Behind the last roller of an outfeed deck, a steel bar closes the gap where fingers could be drawn in. This part holds one end of the bar. Datum is the roller's axis; "back" is the way the totes leave.

The bar is 8 mm thick and 30 mm high. Its near face must stay 26.5 mm back, 1.5 mm clear of the roller, with its top 4 mm above the axis. The part lies on the outer face of the deck's side rail, which ends 22.5 mm back. The rail has M5 threads 12.5 mm back, 18 mm above and below the axis. The roller's 11 mm hexagon axle stands 5.5 mm out of the rail. The next conveyor's side rail starts 37.5 mm back and rises to 12 mm above the axis. The part passes through an opening in the tower's end panel, whose lower edge is 30 mm below the axis.

It also carries an M12 x 1 barrel sensor, 49.5 mm back and 37 mm up, pointing across the lane. Loads are knocks only. 400 a year, two per deck.

The 1.5 mm gap has to survive refitting, so the part should locate on the roller's own axle and not only on its screws. It is a flat plate with a fork: a 13 mm slot, open at the front, slides over the hexagon until its round end stops there.

3 mm S235 is enough for knocks and leaves the axle's end just showing. The plate is laser cut with no bends. Beside the bar it reaches 35.5 mm back, 1 mm past it and 2 mm short of the conveyor's rail, and the bar's end is welded to its inner face. Two 5.5 mm holes take the M5 screws.

Above the bar, the outline steps out into a nose that leaves 13 mm of metal round the sensor's centre on the open sides, enough for its lock nut. The sensor screws into an M12 x 1 thread in the plate: three turns, which the lock nut secures.

The part in CadQuery (millimetres):

```python
"""Filler cheek. Its fork stops on the last roller's axle, which sets the bar's gap; its nose holds an outer muting sensor."""

import cadquery as cq

CLEAR = {3: 3.4, 4: 4.5, 5: 5.5, 6: 6.6, 8: 9, 10: 11}
OUTFEED_X = 2320
ROLLER_D = 50
HEXAGON = 11
EYE_Z = 37
DECKS = {  # rollers: count, pitch, length; rails: half length, drop, rise; places of screws; which rollers drive
    "Tier": dict(count=10, pitch=125, roller=520, half=610, drop=40, rise=55, screws=(-522.5, 597.5), board=500, eyes=(-500, 375), motors=(9,)),
    "Deck": dict(count=6, pitch=125, roller=520, half=335, drop=40, rise=55, screws=(-220, 220), board=0, eyes=(-250, 250), motors=(3,)),
    "Line": dict(count=12, pitch=112.5, roller=620, half=674, drop=70, rise=55, screws=(-530, 530), board=0, eyes=(-225, 450), motors=(4, 7)),
    "Corner": dict(count=6, pitch=112.5, roller=620, half=336.5, drop=70, rise=55, screws=(-270, 270), board=0, eyes=(-112.5,), motors=(4,)),
}
FILLER = (8, 30)
FILLER_GAP = 1.5
FILLER_CHEEK, FILLER_SCREWS = 3, [(12.5, -18), (12.5, 18)]  # places from that roller's axis
MUTING_X = (2445, 2682)


def roller_places(kind):
    deck = DECKS[kind]
    return [(k - (deck["count"] - 1) / 2) * deck["pitch"] for k in range(deck["count"])]


LAST_ROLLER_X = OUTFEED_X + roller_places("Deck")[-1]
FILLER_X = ROLLER_D / 2 + FILLER_GAP

back, end, eye = -8, FILLER_X + FILLER[0] + 1, MUTING_X[1] - LAST_ROLLER_X
outline = [(back, -28), (end, -28), (end, EYE_Z - 13), (eye + 13, EYE_Z - 13), (eye + 13, EYE_Z + 13), (20, EYE_Z + 13), (back, 27)]

result = (
    cq.Workplane("XZ", origin=(0, FILLER_CHEEK / 2, 0))
    .polyline(outline).close()
    .extrude(FILLER_CHEEK)
    .edges("|Y").fillet(2)
    .pushPoints([(back, 0)])
    .slot2D(HEXAGON + 2 - 2 * back, HEXAGON + 2)
    .cutBlind(FILLER_CHEEK)
    .pushPoints(FILLER_SCREWS)
    .circle(CLEAR[5] / 2)
    .cutBlind(FILLER_CHEEK)
    .pushPoints([(eye, EYE_Z)])
    .circle(12 / 2)  # M12 x 1
    .cutBlind(FILLER_CHEEK)
)
```
